Design the right side wall of a benchtop vacuum concentrator. It supports the deck's right edge; the machine weighs at most 37 kg. Measure back, up and inwards from the outer face's front bottom corner.

- Base, height 0: M4 screws 15.5 mm in, at 13, 241 and 466 mm back.
- Rear panel, 489 mm back: M4 screws 14.5 mm in, at heights 17, 83 and 149 mm.
- Deck, height 166 mm: a fixed M4 stud with 5.5 mm collar, 17.5 mm in, 14 mm back. The wall slides in sideways under it.
- Mains switch: centre 39 mm back, 33 mm up; fits an opening 22 mm long × 19.2 mm high, barbs 1.5 mm behind the bezel.
- From 205 to 301 mm back, lugs under the deck come within 20.6 mm of the outer face.

Fan air must enter; fingers must not. It needs earthing and is wiped with ethanol. 300 a year.

The wall holds up the deck, joins three neighbours and lets air through. I bend it from 1.5 mm DC01 steel as a channel 166 mm high, with a third flange at the rear, and powder coat it. Even under the whole machine's 363 N, the sheet between the vents carries 363 / ((485 − 30 × 3) × 1.5) = 0.6 MPa.

The sheet would hold only two turns of an M4 thread, so the bottom and rear flanges take clinch nuts. At 24 mm deep they keep the nuts clear of the bends.

The slot for the deck stud is 6.5 mm wide and open on the inside, so the wall can slide in past it. A full top flange would strike the lugs. A notch 190 mm long leaves 12 mm of flange there.

The switch snaps into its own opening, and its barbs set the sheet thickness. Air passes through 180 holes of 3 mm, too small for a finger. A 4 mm hole in the bottom flange takes the earth stud. I mask the hole and the steel round it before coating, as the powder would insulate the stud.

CAD program (build123d, mm):

```python
"""Right wall. X runs to the right, Y back and Z up; the outer face's front bottom corner is at (237.5, -211, 25)."""

from functools import cache
from build123d import *

SIDE = 237.5
BACK = 280
BASE_Z = 25
DECK_Z = 193
SKIN, PLATE = 1.5, 2
UNDER_DECK = DECK_Z - PLATE
SEAM_Y = -211
SWITCH_AT, SWITCH_CUT = (-172, 58), (22, 19.2)
VENTS_AT, VENT_D, VENT_GRID = (110, 73), 3, (10, 8, 30, 6)
FLANGE = 24
WALL_SCREWS = [(s * 222, y) for s in (1, -1) for y in (-198, 30, 255)]
WALL_STUDS = [(s * 220, -197) for s in (1, -1)]
REAR_SCREWS = [(s * 223, z) for s in (1, -1) for z in (42, 108, 174)]
AXIS_Y = 42
STUD_HOLE = 6.5
WALL_EARTHS = [(223, -80), (-223, -80)]
CLINCH = {4: (5.4, 7.9, 2), 6: (8.7, 11, 4)}
CUT = Mode.SUBTRACT


def level(points, z, turn=Location(), frame=Location()):
    return [frame * Pos(x, y, z) * turn for x, y in points]


def on_back(x, z, y=BACK):
    return Pos(x, y, z) * Rot(-90, 0, 180)


def on_side(y, z, x=SIDE):
    return Pos(x, y, z) * Rot(90, 90 if x > 0 else -90, 0)


def outline(points):
    """A polygon; a third number rounds that corner."""
    with BuildSketch() as sketch:
        Polygon(*[p[:2] for p in points], align=None)
        for x, y, r in (p for p in points if len(p) == 3):
            fillet(sketch.vertices().sort_by_distance((x, y, 0))[0], r)
    return sketch.sketch


def strip(points, t, outer_r=None):
    """The section of bent sheet; the points run anticlockwise along its outer face."""
    r, outer = outer_r or 2 * t, [Vector(p) for p in points]
    normals = [Vector(a.Y - b.Y, b.X - a.X).normalized() for a, b in zip(outer, outer[1:])]
    inner = [p + (a + b) * (t / (1 + a.dot(b))) for p, a, b in zip(outer, normals[:1] + normals, normals + normals[-1:])]
    return outline([(p.X, p.Y, bend) if 0 < i < len(points) - 1 else (p.X, p.Y) for face, bend in ((outer, r), (inner[::-1], r - t)) for i, p in enumerate(face)])


@cache
def side_wall():
    inner, end = SIDE - FLANGE, BACK - PLATE
    with BuildPart() as part:
        with BuildSketch(Plane.XZ.offset(-SEAM_Y)):
            add(strip([(inner, BASE_Z), (SIDE, BASE_Z), (SIDE, UNDER_DECK), (inner, UNDER_DECK)], SKIN))
        extrude(amount=SEAM_Y - end + 4)
        with BuildSketch(Plane.XY.offset(BASE_Z + 4)):
            add(strip([(SIDE, end - FLANGE), (SIDE, end), (inner, end)], SKIN))
        extrude(amount=UNDER_DECK - BASE_Z - 8)
        with BuildSketch(Plane.XY.offset(UNDER_DECK)):
            with Locations((inner, AXIS_Y)):
                RectangleRounded(FLANGE, 190, 6)  # clears the lugs under the deck
            with Locations((WALL_STUDS[0][0] - 5, WALL_STUDS[0][1])):
                SlotCenterToCenter(10, STUD_HOLE)
        extrude(amount=-SKIN, mode=CUT)
        with BuildSketch(Plane.YZ.offset(SIDE)):
            with Locations(VENTS_AT), GridLocations(*VENT_GRID):
                Circle(VENT_D / 2)
        extrude(amount=-SKIN, mode=CUT)
        with Locations(*level(WALL_SCREWS, BASE_Z), *[on_back(*at, end) for at in REAR_SCREWS]):
            Hole(CLINCH[4][0] / 2, SKIN)
        with Locations(*level(WALL_EARTHS, BASE_Z)):
            Hole(2, SKIN)
    return part.part


with BuildPart() as part:
    add(side_wall())
    with Locations(on_side(*SWITCH_AT)):
        Box(*SWITCH_CUT, 2 * SKIN, mode=CUT)

result = part.part
```
